- The job: take 0.8 N m at stall, losses of the next mesh included, from a small pinion, in both directions, and pass it to a larger pinion fixed in its centre. Part of a servo's gear train.
- Datum: the wheel's lower face, z = 0.
- Driving pinion: 13 teeth, module 0.3, 20 degrees, shift +0.5, hardened, at 9.0 mm centres, teeth from z = -0.7 to 2.6.
- Centre pinion: 13 teeth, module 0.4, shift +0.3. Its end, with tips cut to 5.6 mm, reaches from z = 0 to 1.4.
- Above: a fixed bush flange, 6.0 mm wide, at z = 1.55, in a boss 7.4 mm wide from z = 1.75. A second such flange sits at z = 2.65 on the driving pinion's axis. Elsewhere the cover stays above z = 2.8.
- Below: gear teeth up to z = -0.5.
- Beside: a 6.8 mm shaft at 11.0 mm.
- 20,000 a year, running in grease.

Tooth load comes first: 0.8 / 0.00705 = 113 N on module 0.3. That asks for a wide face, and 2.4 mm fits under the flange at the side with 0.25 mm left.

The middle can't be that thick, because the bush comes down to z = 1.55. A dish 10.6 mm wide and 1 mm deep makes room for it. It leaves a 1.4 mm web, as long as the pinion's end, and a rim of 1.2 mm under the teeth.

The centres give 47 teeth. A shift of -0.5 answers the pinion's +0.5 and brings the tips to 14.4 mm, which pass the shaft at the side by 0.4 mm.

The centre hole is toothed to grip the pinion's flanks and tips. Its tips are round, on a circle of 5.585 mm, and grip the pinion's 5.6 mm by 0.015 mm all over. Flat tips would be simpler, but the pinion's are round, so the grip over them would grow from 0.015 mm at the corners to 0.044 mm in the middle, three times what is meant. The wheel is turned, broached and hobbed in 42CrMo4, then hardened and tempered: hard enough to run on a hardened pinion, and tough enough to be pressed over one.

The model, in build123d:

```python
"""Third wheel."""

import math
from typing import NamedTuple
from build123d import *

class Teeth(NamedTuple):
    """A spur gear of 20 degrees."""

    module: float
    count: int
    shift: float
    backlash: float  # taken off each tooth

    @property
    def tip_d(self):
        return self.module * (self.count + 2 + 2 * self.shift)

    @property
    def root_d(self):
        return self.module * (self.count - 2.5 + 2 * self.shift)


PRESSURE_ANGLE = 20
BACKLASH = 0.01
THIRD_BACKLASH = 0.02
THIRD_WHEEL = Teeth(0.3, 47, -0.5, THIRD_BACKLASH)
THIRD_PINION = Teeth(0.4, 13, 0.3, BACKLASH)
STUB_DEPTH, STUB_CLEAR = 0.8, 0.65  # pinion tips cut back and hole tips relieved, in modules
STUB_GRIP, FLANK_GRIP = 0.015, 0.005  # of a hard pinion in the tough hole of its wheel: over the tips, and on each tooth
THIRD_FACE = 2.4
DISH_D, DISH_H = 10.6, 1.0  # the dish makes room for the fixed bush and its boss
DOWN = (Align.CENTER, Align.CENTER, Align.MAX)


def polar(radius, angle):
    return radius * math.cos(angle), radius * math.sin(angle)


def flank(teeth, r_from, r_to, thinned):
    """Radius and half tooth angle along an involute flank."""
    alpha = math.radians(PRESSURE_ANGLE)
    base_r = teeth.module * teeth.count / 2 * math.cos(alpha)
    at_base = (math.pi / 2 + 2 * teeth.shift * math.tan(alpha) - thinned / teeth.module) / teeth.count + math.tan(alpha) - alpha
    r_from = max(r_from, base_r)
    radii = [r_from + (r_to - r_from) * share for share in (0, 0.25, 0.6, 1)]
    rolls = [math.acos(min(base_r / r, 1)) for r in radii]
    return [(r, at_base - math.tan(roll) + roll) for r, roll in zip(radii, rolls)]


def gear_outline(teeth):
    """Involute teeth, the first on +x."""
    root_r, pitch = teeth.root_d / 2, 2 * math.pi / teeth.count
    points = flank(teeth, root_r, teeth.tip_d / 2, teeth.backlash)
    (foot_r, foot), (tip_r, tip) = points[0], points[-1]
    with BuildSketch() as outline:
        with BuildLine():
            for middle in (k * pitch for k in range(teeth.count)):
                for side in (-1, 1):
                    Spline([polar(r, middle + side * half) for r, half in points])
                    if foot_r > root_r:
                        Line(polar(root_r, middle + side * foot), polar(foot_r, middle + side * foot))
                ThreePointArc(polar(tip_r, middle - tip), polar(tip_r, middle), polar(tip_r, middle + tip))
                ThreePointArc(polar(root_r, middle + foot), polar(root_r, middle + pitch / 2), polar(root_r, middle + pitch - foot))
        make_face()
    return outline.sketch


def stub_d(pinion):
    """Where a pinion enters its wheel, its tips are cut back to leave a shoulder."""
    return round(pinion.tip_d - 2 * STUB_DEPTH * pinion.module, 1)


def stub_hole_d(pinion):
    return round(pinion.root_d + 2 * STUB_CLEAR * pinion.module, 1)


def stub_hole(pinion):
    """The toothed hole that grips a pinion's stub, with tips as round as the stub's."""
    pitch = 2 * math.pi / pinion.count
    points = flank(pinion, stub_hole_d(pinion) / 2, (stub_d(pinion) - STUB_GRIP) / 2, pinion.backlash + FLANK_GRIP)
    (foot_r, foot), (tip_r, tip) = points[0], points[-1]
    with BuildSketch() as outline:
        with BuildLine():
            for middle in (k * pitch for k in range(pinion.count)):
                for side in (-1, 1):
                    Polyline(*[polar(r, middle + side * half) for r, half in points])
                ThreePointArc(polar(tip_r, middle - tip), polar(tip_r, middle), polar(tip_r, middle + tip))
                Line(polar(foot_r, middle + foot), polar(foot_r, middle + pitch - foot))
        make_face()
    return outline.sketch


with BuildPart() as wheel:
    extrude(gear_outline(THIRD_WHEEL), amount=THIRD_FACE)
    with Locations((0, 0, THIRD_FACE)):
        Cylinder(DISH_D / 2, DISH_H, align=DOWN, mode=Mode.SUBTRACT)
    extrude(stub_hole(THIRD_PINION), amount=THIRD_FACE, mode=Mode.SUBTRACT)

result = wheel.part
```
